Servo motor shaft, up to 3000 rpm. Datum: the motor's mounting face, z rearward.

- Clamping hub: 35 mm bore, on z −79 to −4; it stops at −4, clear of a cover whose face is at −3.
- Optional oil seal: 40 mm lip, pushed on from the front, working between z −3 and 4.5.
- Front bearing: 40 x 90 x 23 mm, z 9.5 to 32.5, pressed on from the front; takes thrust both ways. Abutment at least 49 mm. The space ahead of it is free from z 6.5.
- Rotor core: steel, 42.00 mm bore, z 58 to 76, fitted from the rear.
- Rear bearing: 25 x 62 x 17 mm, z 122.5 to 139.5; abutment at least 32 mm.
- Encoder coupling: face at z 147.5, with jaws 3 mm long and 9.98 mm apart reaching forward.
- Loads: 2058 N across the front end, 980 N along, 28.6 N m peak.
- 20,000 a year.

Every diameter steps down from a 49 mm collar in the middle, so each part slides on from its own end. The shaft is turned from C45 bar, and its seal land is induction hardened. The output end, seal land and seats are then ground between centres.

Bending is worst in the undercut at the hub's shoulder, 34.5 mm across: 2058 N × 75 mm over 4030 mm³ gives 38 MPa, modest for C45. Undercuts 1.6 mm wide let the grinding wheel run out at the shoulders.

The seal land is 39.9 mm, so the front bearing passes over it freely to its 40.012 mm seat. A 30° cone leads the seal's lip on. At 3000 rpm the lip runs at 6.3 m/s, which asks for a land of about 55 HRC; plain C45 bar is far softer, and the lip would wear a groove in it. So the land is induction hardened to at least 55 HRC, which C45 reaches, from the cone to z 5, with 0.5 mm or more of the hard layer left after grinding. The hardening ends short of the circlip groove, which begins at z 7.65. A circlip groove of 37.5 mm holds the inner ring against inward thrust: 980 N on 146 mm² is 7 MPa.

The core's seat is 0.06 mm oversize for a shrink fit. Two flats leave a tongue 10 mm wide and 3.5 mm long, which the coupling's jaws grip by 0.02 mm.

The part in CadQuery (millimetres):

```python
"""Shaft."""

import math
import cadquery as cq

SHAFT_D, SHAFT_OUT, SHOULDER_AT = 35, 79, -4  # 75 usable; a hub against the shoulder runs 1 clear of the cover
LEAD_IN = 0.5
FRONT_BORE = 40
FRONT_W = 23
FRONT_AT = 9.5
REAR_BORE = 25
REAR_W = 17
REAR_AT = 122.5
FRONT_END = FRONT_AT + FRONT_W
BEARING_GRIP = 0.012
CLIP_GROOVE_D = 37.5
CLIP_GROOVE_W = 1.85
STATOR_AT = 46
SHEET_T, SHEETS = 0.5, 86
STACK = SHEET_T * SHEETS
MAGNET_ROWS = 2
MAGNET_L = 22
SPACER_T = 1
MAGNETS_L = MAGNET_ROWS * MAGNET_L + SPACER_T
CORE_LIP_L = 1
CORE_SEAT_D = 42
CORE_GRIP = 0.06
DISH_DEEP = 14
CORE_L, MAGNETS_AT = CORE_LIP_L + MAGNETS_L, STATOR_AT + (STACK - MAGNETS_L) / 2
CORE_AT = MAGNETS_AT - CORE_LIP_L
COLLAR_D, REAR_COLLAR_D = 49, 32  # the bearings' least abutments
SEAL_LAND_D, SEAL_LEAD_D, SEAL_LEAD_ANGLE = 39.9, 36.9, 30  # lead-in for the seal's lip after ISO 6194-1; from the cone to z 5 the land is induction hardened to 55 HRC or more, then ground
UNDERCUT_W, UNDERCUT_DEEP = 1.6, 0.25  # run-out for the grinding wheel at each shoulder
TAIL_D, TAIL_FROM, TAIL_AT, TAIL_TONGUE, TONGUE_L = 20, REAR_AT + REAR_W + 0.5, 147, 10, 3.5  # two flats drive the encoder's coupling
CENTRE_D, CENTRE_MOUTH, CENTRE_DEEP = 3.2, 6.7, 7  # centre hole after DIN 332 A, at both ends


def slope(degrees):
    return math.tan(math.radians(degrees))


def profile(points):
    """A half section through (radius, z) corners, to revolve about z."""
    return cq.Workplane("XZ").polyline(points).close()


CORE_SEAT_AT, CORE_SEAT_END = CORE_AT + DISH_DEEP, CORE_AT + CORE_L - DISH_DEEP
SHAFT_STEPS = [(SHAFT_D + 0.005, -SHAFT_OUT, SHOULDER_AT), (SEAL_LAND_D, SHOULDER_AT, FRONT_AT - 1), (FRONT_BORE + BEARING_GRIP, FRONT_AT - 1, FRONT_END),
               (COLLAR_D, FRONT_END, CORE_SEAT_AT), (CORE_SEAT_D + CORE_GRIP, CORE_SEAT_AT, CORE_SEAT_END), (REAR_COLLAR_D, CORE_SEAT_END, REAR_AT),
               (REAR_BORE + BEARING_GRIP, REAR_AT, TAIL_FROM), (TAIL_D, TAIL_FROM, TAIL_AT)]
FRONT_GROOVES = [(SHAFT_D / 2 - UNDERCUT_DEEP, SHOULDER_AT - UNDERCUT_W, SHOULDER_AT), (CLIP_GROOVE_D / 2, FRONT_AT - CLIP_GROOVE_W, FRONT_AT),
                 (FRONT_BORE / 2 - UNDERCUT_DEEP, FRONT_END - UNDERCUT_W, FRONT_END)]
REAR_GROOVES = [(REAR_BORE / 2 - UNDERCUT_DEEP, REAR_AT, REAR_AT + UNDERCUT_W), (CORE_SEAT_D / 2 - UNDERCUT_DEEP, CORE_SEAT_AT, CORE_SEAT_AT + UNDERCUT_W)]


def shaft_profile():
    """(radius, z) from the output end to the tail; every outer corner is chamfered, and the seal land begins with a cone."""
    points = []
    for before, (d, z0, z1), after in zip([(0,), *SHAFT_STEPS], SHAFT_STEPS, [*SHAFT_STEPS[1:], (0,)]):
        rise, angle = ((d - SEAL_LEAD_D) / 2, SEAL_LEAD_ANGLE) if d == SEAL_LAND_D else (LEAD_IN, 45)
        points += [(d / 2 - rise, z0), (d / 2, z0 + rise / slope(angle))] if d > before[0] + 1 else [(d / 2, z0)]
        points += [(d / 2, z1 - LEAD_IN), (d / 2 - LEAD_IN, z1)] if d > after[0] + 1 else [(d / 2, z1)]
    return points


def groove(r, z0, z1):
    return profile([(r, z0), (r + 5, z0), (r + 5, z1), (r, z1)]).revolve(360, (0, 0), (0, 1))


def flats(width, end):
    """What is milled away beside a tongue of that width across x, which ends at z = end."""
    return (
        cq.Workplane("XZ", origin=(0, 0, end - TONGUE_L / 2))
        .rarray(width + TAIL_D, 1, 2, 1)
        .rect(TAIL_D, TONGUE_L)
        .extrude(TAIL_D, both=True)
    )


cone = (CENTRE_MOUTH - CENTRE_D) / 2 / slope(30)
centre = [(0, CENTRE_DEEP + CENTRE_D / 2 / slope(59)), (CENTRE_D / 2, CENTRE_DEEP), (CENTRE_D / 2, cone), (CENTRE_MOUTH / 2, 0)]
shaft = profile(
    [*[(r, z - SHAFT_OUT) for r, z in centre], *shaft_profile(), *[(r, TAIL_AT - z) for r, z in centre[::-1]]]
).revolve(360, (0, 0), (0, 1))
for sizes in FRONT_GROOVES + REAR_GROOVES:
    shaft = shaft.cut(groove(*sizes))

result = shaft.cut(flats(TAIL_TONGUE, TAIL_AT))
```
